**Wheel hub for a sprung track arm**

- Holds the turning axle of a twin wheel between two arm plates. Distances are from the middle, the same both ways.
- The plates are 6 mm thick with inner faces at 20 mm and 32 mm holes. Ties beside the hub, 40 mm long, are screwed between them and pull them together.
- A 12 × 28 × 8 mm bearing sits at 23 to 31 mm, and a 28 mm lip seal, 5 mm wide, at 31 to 36 mm.
- Each wheel has a 27.4 mm boss that begins at 36.5 mm. The wheel's wider face begins at 39 mm.
- On six of the ten hubs in a robot, a rubber ring of 32 mm bore is glued on at 26 to 32 mm. On two others, a 7 mm spring leg rests on the 36 mm outside, 11 mm to one side of the middle.
- A twin wheel may briefly carry half the robot, about 950 N.
- Works in salt water and abrasive mud; 200 are needed a year.

A plain turned tube in aluminium 6061-T6 does the job, and both ends are alike.

The outside is 36 mm between the plates and 31.8 mm beyond. The two 2 mm shoulders set the plates 40.1 mm apart at the hub, without welding. At 40 mm they would only match the ties, so the plates could seat on those and leave the hub loose. The extra 0.1 mm makes the ties' screws clamp the hub, and bends each plate by about 0.05 mm. The length between the shoulders is held to ±0.02 mm, and the ties' designer is asked for the same on their 40 mm; the hub is then always 0.06 to 0.14 mm longer.

Each end is bored to 27.99 mm, slightly under the bearing's 28 mm, so the outer ring is a press fit. The bore continues at that size for the seal. In the middle it narrows to 24 mm, which gives each bearing a stop at 23 mm.

The tube runs out to 38.4 mm on each side. There it surrounds the wheel's boss with a 0.3 mm gap and stays 0.6 mm off the wheel's face. Packed with grease, this narrow way keeps most grit from the lip seal. The wall at the seats is 1.9 mm, and the plate backs it over the bearing's inner 3 mm.

The part in build123d (millimetres):

```python
"""Link hub."""

import math
from build123d import *

LEAD_IN = 0.5
CUT_PLAY = 0.2
RING_GRIP = 0.012
TIE_GRIP = 0.1  # the hub is this much longer than the ties, so that their screws clamp it; both lengths within 0.02
WHEEL_BEARING = (12, 28, 8)
WHEEL_BOSS = 6
PLATE_T, PLATE_GAP, LINK_GAP = 6, 54, 40
PLATE_OUT = PLATE_GAP / 2 + PLATE_T
BEARING_OUT = PLATE_OUT - 2
GRIT_GAP = 0.3
HUB_D = 36
HUB_SEAT = 32


def outline(corners, plane=Plane.XY):
    """A closed sketch through corners (x, y) or (x, y, radius)."""
    points, ends = [Vector(*c[:2]) for c in corners], []
    for k, (corner, here) in enumerate(zip(corners, points)):
        back, ahead = (points[k - 1] - here).normalized(), (points[(k + 1) % len(points)] - here).normalized()
        r, half = corner[2] if len(corner) > 2 else 0, math.radians(back.get_angle(ahead)) / 2
        ends.append((here + back * r / math.tan(half), here + (back + ahead).normalized() * r * (1 / math.sin(half) - 1), here + ahead * r / math.tan(half)) if r else (here,))
    with BuildSketch(plane) as sketch:
        with BuildLine():
            for before, end in zip(ends[-1:] + ends, ends):
                Line(before[-1], end[0])
                if len(end) > 1:
                    ThreePointArc(*end)
        make_face()
    return sketch.sketch


def steps(row):
    """Corners (r, z) of a stepped profile z, d, z, d, ... z; a pair of diameters is a cone."""
    corners = []
    for z0, d, z1 in zip(row[0::2], row[1::2], row[2::2]):
        d0, d1 = d if isinstance(d, tuple) else (d, d)
        corners += [(d0 / 2, z0), (d1 / 2, z1)]
    return corners


def turned(outside, bore=None, edge=LEAD_IN):
    """Half the section of a turned piece, with a lead-in chamfer on each square edge."""
    corners = [Vector(*c) for c in dict.fromkeys(steps(outside) + steps(bore or (outside[0], 0, outside[-1]))[::-1])]
    broken = []
    for before, here, after in zip(corners[-1:] + corners, corners, corners[1:] + corners[:1]):
        back, ahead = before - here, after - here
        square = edge and here.X > 0 and ahead.normalized().cross(back.normalized()).Z > 0.999
        size = min(edge, back.length - 0.2, ahead.length - 0.2) if min(back.length, ahead.length) < 0.7 else min(edge, (min(back.length, ahead.length) - 0.3) / 2)
        broken += [here + back.normalized() * size, here + ahead.normalized() * size] if square and size >= 0.19 else [here]
    return outline([(p.X, p.Y) for p in broken], Plane.XZ)


gap = LINK_GAP + TIE_GRIP

seat, floor, end, bore = HUB_SEAT - CUT_PLAY, BEARING_OUT - WHEEL_BEARING[2], PLATE_OUT + WHEEL_BOSS - 2 * GRIT_GAP, WHEEL_BEARING[1] - RING_GRIP
with BuildPart() as tube:
    revolve(turned((-end, seat, -gap / 2, HUB_D, gap / 2, seat, end), (-end, bore, -floor, 24, floor, bore, end)), Axis.Z)

result = tube.part
```
